A robot thumb has three moving bones, and this is the second. A link from the palm turns it as the thumb closes.

Coordinates start at the hinge to the first bone; y points to the tip hinge, x to the gripping side.
- Hinges at (0, 0) and (0, 25.4), both on clamped brass bushes, 3.47 mm in diameter and 3.7 mm long.
- Link pin at (6.7, 1), M2, clamping a bush on the outer face; a nut on the inner side can't be reached.
- The tip bone runs 0.9 mm from the inner face. With the thumb spread, its heel (3 mm radius) is centred at (-5.7, 18.4). A knock from the front must not drive it much further forward.

When the thumb is blocked, the palm link carries up to 40 N. One per hand, 1,000 hands a year, so no moulds. Classroom conditions.

Forty newtons on the pin's 6.8 mm lever make 271 N mm. Taken at the waist, 7.8 mm wide and pierced by a 2.2 mm hole, a 3.5 mm sheet has 35 mm³ and sees 8 MPa. That is acceptable in acrylic, so I cut this part by laser from black sheet.

At its nominal 3.5 mm the sheet is 0.2 mm thinner than the bushes are long, so it stays free when the screws are tight. Cast sheet varies by about a tenth of its thickness, though, and at 3.85 mm the screws would clamp it. So I cut this part only from sheet that measures 3.35 to 3.65 mm, which leaves at least 0.05 mm. The hinge bores are reamed to 3.5 mm and chamfered.

The link pin sits beside the lower hinge, so the outline grows a short heel there, 2.8 mm in radius, with a tapped M2 hole. A 7.5 mm hollow leads from the heel to the slim shaft and avoids a sharp inner corner.

A hole at (-0.8, 14.8) carries a stop screw and a 4 mm nut. The tip's heel passes it with about 1 mm to spare and meets it only when knocked.

The part in FreeCAD (millimetres):

```python
"""Thumb middle segment."""

import math
import FreeCAD as App
import Part
from FreeCAD import Vector

ACRYLIC = 3.5  # black cast sheet
M2_HOLE = 2.2
JOINT_HOLE = 3.5
BORE_CHAMFER = 0.2
MIDDLE_END_R = 4.8
SEGMENT_EYE_R = 2.8
THUMB_MIDDLE_L, THUMB_HEEL, THUMB_STOP = 25.4, (6.7, 1), (-0.8, 14.8)
THUMB_FRONT, THUMB_BACK = (11.5, 12.5, -7.5), (-63.8, 13, -60)


def wrap(circles):
    """A face whose edge runs counter-clockwise round circles (x, y, radius); a negative radius makes a hollow."""
    normals = [math.atan2(b[1] - a[1], b[0] - a[0]) - math.acos((a[2] - b[2]) / math.dist(a[:2], b[:2]))
               for a, b in zip(circles, circles[1:] + circles[:1])]
    runs = []
    for (x, y, r), come, go in zip(circles, normals[-1:] + normals[:-1], normals):
        turn = (go - come) % math.tau if r > 0 else -((come - go) % math.tau)
        runs.append([Vector(x + r * math.cos(come + k * turn), y + r * math.sin(come + k * turn), 0)
                     for k in (0, 0.5, 1)])
    return closed(runs)


def closed(runs):
    """A face from three-point arcs, joined by straight lines."""
    edges = []
    for run, following in zip(runs, runs[1:] + runs[:1]):
        edges.append(Part.Arc(*run).toShape())
        if (run[-1] - following[0]).Length > 1e-6:
            edges.append(Part.LineSegment(run[-1], following[0]).toShape())
    return Part.Face(Part.Wire(edges))


def plate(profile, thickness, holes=()):
    """A flat piece from its profile, with holes (x, y, diameter) or (x, y, diameter, countersink)."""
    part = profile.extrude(Vector(0, 0, thickness))
    for x, y, d, *countersink in holes:
        part = part.cut(Part.makeCylinder(d / 2, thickness + 2, Vector(x, y, -1)))
        if countersink:
            r = countersink[0] / 2
            part = part.cut(Part.makeCone(0, r, r, Vector(x, y, thickness - r)))
    return part


JOINT_BORE = (JOINT_HOLE, JOINT_HOLE + 2 * BORE_CHAMFER)
THUMB_MIDDLE_HOLES = [(0, 0, *JOINT_BORE), (0, THUMB_MIDDLE_L, *JOINT_BORE), (*THUMB_HEEL, 2), (*THUMB_STOP, M2_HOLE)]


def make_thumb_middle_segment():
    circles = [(*THUMB_HEEL, SEGMENT_EYE_R), THUMB_FRONT, (0, THUMB_MIDDLE_L, MIDDLE_END_R), THUMB_BACK, (0, 0, MIDDLE_END_R)]
    return plate(wrap(circles), ACRYLIC, THUMB_MIDDLE_HOLES)


result = make_thumb_middle_segment()
Part.show(result)
```
